- Insulates two rows of battery cells, at up to 58 V, from the earthed steel floor they stand on.
- Datum: middle of the stack; x along the rows, y across them.
- Rows: middles at y ±85.75 mm, each 161 wide and 431 long with its end plates.
- End plates: 10 mm thick, at the rows' ends. Two screws press each one down with about 3 kN apiece, on 1,230 mm² of foot.
- Floor studs under the plates: x ±210.5, y ±15.75 and ±155.75. Their weld flanges are 9 mm across and 0.8 high, wider than the plates' bores.
- Room: walls at x ±217.5 with a 1.5 mm inner fold radius; y from −172 to 173.5.
- Heat: up to 35 W passes steadily from the cells, 0.128 m² of base, into the floor.
- Ten years, −10 to 45 °C outside. 4,000 a year.

One sheet has to insulate, carry clamped metal feet for ten years and still let heat through. I use self-adhesive G10 epoxy board, routed to shape, which needs no tool of its own.

- **Material.** Under an end plate the pressure is 6,000 / 1,230 = 4.9 MPa. A soft plastic would creep there and slacken the screws; glass-filled epoxy hardly does.
- **Thickness, 1 mm.** The weld flanges are 0.8 mm high and wider than the plates' bores. A thinner board than that would leave the plates standing on the flanges.
- **Heat.** At 0.3 W/m K the board costs 35 × 0.001 / (0.3 × 0.128) = 0.9 K.
- **Outline, 431 × 338.5 mm.** It ends flush with the end plates and clears the fold of the side walls by 0.5 mm. Across the rows it reaches 3 mm past them, so its rounded corners lie outside the plates.
- **Eight notches, 10 mm wide.** They are open to the ends and leave 0.5 mm round each flange.

The part in build123d (millimetres):

```python
"""Floor liner. Cells and end plates stand on it; its notches clear the flanges of the floor studs."""

from build123d import *

CELL_T = 50
CELL_W = 160
CELL_R = 3
POLE_SPAN = 120
ROW_CELLS = 8
SEPARATOR_T = 0.25
FLOOR_LINER_T = 1
SIDE_LINER_T = 0.5
PAD_GAP = 1.5
CELL_PITCH = CELL_T + PAD_GAP
ROW_L = ROW_CELLS * CELL_PITCH - PAD_GAP + 2 * SEPARATOR_T
ROW_W = CELL_W + 2 * SIDE_LINER_T
ROW_PITCH = POLE_SPAN + CELL_PITCH  # one size of link spans two cells or two rows
STACK_Y = 280
ROW_YS = (STACK_Y - ROW_PITCH / 2, STACK_Y + ROW_PITCH / 2)
PLATE_T = 10
PLATE_X = (ROW_L + PLATE_T) / 2
STACK_BOLT_SPAN = 140
STUD_NOTCH = 10
SIDES = (-1, 1)


def sign(value):
    return 1 if value > 0 else -1


def corners(middle, span):
    return [(middle[0] + a * span[0] / 2, middle[1] + b * span[1] / 2) for a in SIDES for b in SIDES]


STACK_BOLT_SPOTS = [spot for y in ROW_YS for spot in corners((0, y), (2 * PLATE_X, STACK_BOLT_SPAN))]


def cut_sheet(length, width, thickness):
    with BuildPart() as sheet:
        with BuildSketch():
            RectangleRounded(length, width, CELL_R)
        extrude(amount=thickness)
    return sheet.part


with BuildPart() as liner:
    add(cut_sheet(ROW_L + 2 * PLATE_T, ROW_PITCH + ROW_W + 2 * CELL_R, FLOOR_LINER_T))
    with BuildSketch():
        with Locations(*[(x + sign(x) * STUD_NOTCH / 2, y - STACK_Y) for x, y in STACK_BOLT_SPOTS]):
            SlotOverall(2 * STUD_NOTCH, STUD_NOTCH)
    extrude(amount=FLOOR_LINER_T, mode=Mode.SUBTRACT)

result = liner.part
```
